This is the floor of a 600 x 800 server cabinet, and everything stands on it. Positions are from its centre, lengthwise then sideways. Two frames sit on top, each corner held by M8 bolts at (±301, ±283) and (±329, ±283). Their 3 mm flanges hang 22 below the seat, centred at ±260.5 and ±375.5 lengthwise, and end at ±291 sideways. Door pins of 5 mm stand at (392, 289) and (-392, -289). Side panels drop in tabs 200 wide and 1 thick at (±140, ±278.5).

Two steel bars, 770 x 100 x 6, are welded lengthwise under the floor at ±243 sideways, and carry its load to the castors and feet. Underneath come castors, with M8 bolts at ±260 and ±320 by ±203 and ±283, and 12 mm foot stems at (±366, ±256). A corner may carry 6.3 kN, which separate brackets take from the seat to the floor. Cables enter from below, the rear ones through a 324 x 60 window in the frame centred at -325. It is used indoors; 2,000 a year.

The base has to give the frames a seat above the floor and leave depth for their flanges, so it is a folded tray, 40 high, with lips turned in at the top. The side lips are 35 wide and take the frame bolts, door pins and panel tabs.

It is 2 mm DC01, turret punched and folded, since 2,000 a year doesn't pay for a die this large. The end lips are 20 wide and stop 90 short of each side, which leaves room for the brake tools. Corners are relieved and stay unwelded, with a 0.3 gap.

The flange slots are 7 wide: 3 for the flange, 3 for its inside bend and 0.5 play each side. They open at the lip's edge. Six cable openings of 327 x 63 stay closed by blanks. Each blank hangs on two 2 mm tabs on one line, so it rocks out by hand. Rows of 24 x 6 slots run round the walls.

The model, in CadQuery:

```python
"""Base."""

import cadquery as cq

WIDTH, DEPTH = 600, 800
BASE_H = 40
BASE_T = 2
CROSS_T = 3
SIDE_LIP, END_LIP = 35, 20  # return lips
LIP_BACK = 50  # an end lip stops this far, plus the wall's height, from the sides: room for the brake
SEAM = 0.3  # gap at folded corners, which stay unwelded
VENT_W = 6
VENT_PITCH = 15
END_VENTS = 32
SIDE_VENTS = 34
BASE_VENT_L = 24
ENTRY_L, ENTRY_W, ENTRY_Y = 324, 60, -325  # cable entries; the rear one lies under the window in the frame
BLANK_YS, SLIT, BLANK_TAB = (ENTRY_Y, -180, -90, 0, 90, 180), 3, 2  # blanks in the base, rocked out about a tab at each end
CASTOR_X = 243
CASTOR_Y = 290
CASTOR_HOLES = (60, 80)
FOOT_Y = 366
FOOT_X = 256
STEM_HOLE = 14
FRAME_Y = 318
FRAME_D = 118
CROSS_L, FLANGE_PLAY = 582, (1, 0.5)  # the frames' flanges hang in slots in the side lips, with this play at their ends and at each side
BOLT_X = 283
BOLT_Y = 315
BOLT_PITCH = 28
M8_HOLE = 9
DOOR_W = 594
PIN_HOLE = 5.3
PIN_IN = 8
PIN_X = DOOR_W / 2 - PIN_IN
PIN_Y = DEPTH / 2 - PIN_IN
PANEL_D = 20
TAB_Y = 140
TAB_W = 200
TAB_SLOT = 3
TAB_X = WIDTH / 2 - PANEL_D - 0.2 - TAB_SLOT / 2
UP = (True, True, False)
BOTH = (1, -1)


def row(count, pitch):
    return [(k - (count - 1) / 2) * pitch for k in range(count)]


def mirrored(*points):
    return [(sx * x, sy * y) for x, y in points for sx in BOTH for sy in BOTH]


BOLT_YS = [BOLT_Y + y for y in row(2, BOLT_PITCH)]
FRAME_BOLTS = mirrored(*[(y, BOLT_X) for y in BOLT_YS])
PIVOTS = mirrored((PIN_Y, PIN_X))
BAR_BOLTS = mirrored(*[(CASTOR_Y + y, CASTOR_HOLES[1] / 2) for y in row(2, CASTOR_HOLES[0])])
BASE_CLEAR = [(x, y + s * CASTOR_X) for x, y in BAR_BOLTS for s in BOTH]
BASE_FEET = mirrored((FOOT_Y, FOOT_X))
FLANGE_SLOT = (2 * (CROSS_T + FLANGE_PLAY[1]), SIDE_LIP)  # open at the lips' edges
FLANGE_SLOTS = mirrored(*[(FRAME_Y + y, CROSS_L / 2 + FLANGE_PLAY[0] - SIDE_LIP / 2) for y in row(2, FRAME_D - 2 * CROSS_T)])
TAB_SLOTS = mirrored((TAB_Y, TAB_X))
END_VENT_YS = row(END_VENTS, VENT_PITCH)
BLANK_SLITS = [((SLIT, ENTRY_L + SLIT), [(x + s * ENTRY_W / 2, 0) for x in BLANK_YS for s in BOTH]),
               (((ENTRY_W + SLIT - BLANK_TAB) / 2, SLIT), [(x + dx, y) for x in BLANK_YS for dx, y in mirrored(((ENTRY_W + SLIT + BLANK_TAB) / 4, ENTRY_L / 2))])]


def folded(t, length, span, high, lip):
    """A folded channel along x with return lips, with an inside radius of one thickness."""
    inside = (
        cq.Workplane("XY", origin=(0, 0, t))
        .box(length, span - 2 * t, high - 2 * t, centered=UP)
        .edges("|X").fillet(t)
    )
    opening = cq.Workplane("XY", origin=(0, 0, high - 2 * t)).box(length, span - 2 * lip, 2 * t, centered=UP)
    return (
        cq.Workplane("XY")
        .box(length, span, high, centered=UP)
        .edges("|X").fillet(2 * t)
        .cut(inside)
        .cut(opening)
    )


def pan(t, length, width, high, side_lip, end_lip):
    """A tray on z = 0, long in x, whose end walls close the corners."""
    lip_end = width / 2 - high - LIP_BACK
    ear = width / 2 - lip_end - 2 * t
    beyond_lips = (
        cq.Workplane("XY", origin=(0, 0, high - 3 * t))
        .pushPoints([(0, s * (lip_end + width / 2)) for s in BOTH])
        .box(2 * length, width, high, centered=UP)
    )
    ears = (
        cq.Workplane("XY", origin=(0, 0, 2 * t))
        .pushPoints(mirrored((length / 2 - t / 2, width / 2 - ear / 2)))
        .box(t, ear, high - 2 * t, centered=UP)
    )
    ends = (
        folded(t, width - 4 * t, length, high, end_lip)
        .rotate((0, 0, 0), (0, 0, 1), 90)
        .cut(beyond_lips)
        .union(ears)
    )
    # corner reliefs
    reliefs = (
        cq.Workplane("XY")
        .pushPoints([(s * length / 2, 0) for s in BOTH])
        .box(4 * t, 2 * width, 4 * t)
    )
    return folded(t, length - 2 * t - 2 * SEAM, width, high, side_lip).cut(reliefs).union(ends)


base = pan(BASE_T, DEPTH, WIDTH, BASE_H, SIDE_LIP, END_LIP)

# floor
floor = cq.Workplane("XY")
base = base.cut(floor.pushPoints(BASE_CLEAR).circle(M8_HOLE / 2).extrude(BASE_T))
base = base.cut(floor.pushPoints(BASE_FEET).circle(STEM_HOLE / 2).extrude(BASE_T))
for size, places in BLANK_SLITS:
    base = base.cut(floor.pushPoints(places).rect(*size).extrude(BASE_T))

# lips
lips = cq.Workplane("XY", origin=(0, 0, BASE_H))
base = base.cut(lips.pushPoints(FRAME_BOLTS).circle(M8_HOLE / 2).extrude(-BASE_T))
base = base.cut(lips.pushPoints(PIVOTS).circle(PIN_HOLE / 2).extrude(-BASE_T))
base = base.cut(lips.pushPoints(FLANGE_SLOTS).rect(*FLANGE_SLOT).extrude(-BASE_T))
base = base.cut(lips.pushPoints(TAB_SLOTS).rect(TAB_W + 1, TAB_SLOT).extrude(-BASE_T))

# vents, each through two opposite walls
end_vents = (
    cq.Workplane("YZ", origin=(0, 0, BASE_H / 2))
    .pushPoints([(y, 0) for y in END_VENT_YS])
    .slot2D(BASE_VENT_L, VENT_W, 90)
    .extrude(DEPTH, both=True)
)
side_vents = (
    cq.Workplane("XZ", origin=(0, 0, BASE_H / 2))
    .pushPoints([(x, 0) for x in row(SIDE_VENTS, VENT_PITCH)])
    .slot2D(BASE_VENT_L, VENT_W, 90)
    .extrude(WIDTH, both=True)
)
base = base.cut(end_vents).cut(side_vents)

result = base
```
